Inside a fire nozzle that passes 80 L/s, a baffle hangs on a central stem and is pulled downstream with 3 kN; this piece holds the stem on the axis and lets the water by. It sits in a round seat, 74 mm in diameter and 15 deep, whose upstream shoulder is bored 70, and a screwed-in tube of 66 mm bore closes on it from downstream, anywhere from 15 to 18 mm from that shoulder. The stem is 12 mm thick, with a 20 mm shoulder downstream and an M12 nut upstream, the water may carry foam agent and grit, and 200 are needed a year.

The piece needs strength along the flow and little width across it, so it is a ring and a hub joined by three deep, thin spokes. It is turned from a 304 slug, which resists foam agent, and the three windows are milled.

At 16 mm thick it stands 1 mm out of its seat, so the tube clamps it firmly. The pull then passes from its rim straight into the tube's end.

Each spoke is 5 wide, 16 deep and 20 long, and takes 1 kN. Even as a plain cantilever it sees 1,000 × 20 / (5 × 16² / 6) = 94 MPa.

The windows reach out to 66 mm, flush with the tube's bore, and in to a 26 mm hub that backs the nut and the stem's shoulder. They leave about 2,500 mm² for the water. Their corners have a 5.5 mm radius, which a cutter can make and which eases the spokes' roots.

The model, in CadQuery:

```python
"""Spider."""

import cadquery as cq

SPIDER_T = 16
SPIDER_D = 73.6
SPOKE = 5
TUBE_BORE = 66


def spider_windows():
    spokes = (
        cq.Workplane("XY")
        .polarArray(TUBE_BORE / 3, 0, 360, 3)
        .rect(TUBE_BORE / 2, SPOKE)
        .extrude(SPIDER_T)
    )
    return (
        cq.Workplane("XY")
        .circle(TUBE_BORE / 2)
        .circle(13)
        .extrude(SPIDER_T)
        .cut(spokes)
        .edges("|Z")
        .fillet(5.5)
    )


def spider_blank():
    return make_ring(12.5, SPIDER_D, SPIDER_T, 0.3)


def make_ring(bore, outside, width, edge):
    return (
        cq.Workplane("XY")
        .circle(outside / 2)
        .circle(bore / 2)
        .extrude(width)
        .edges("%CIRCLE")
        .chamfer(edge)
    )


spider = spider_blank().cut(spider_windows())

result = spider
```
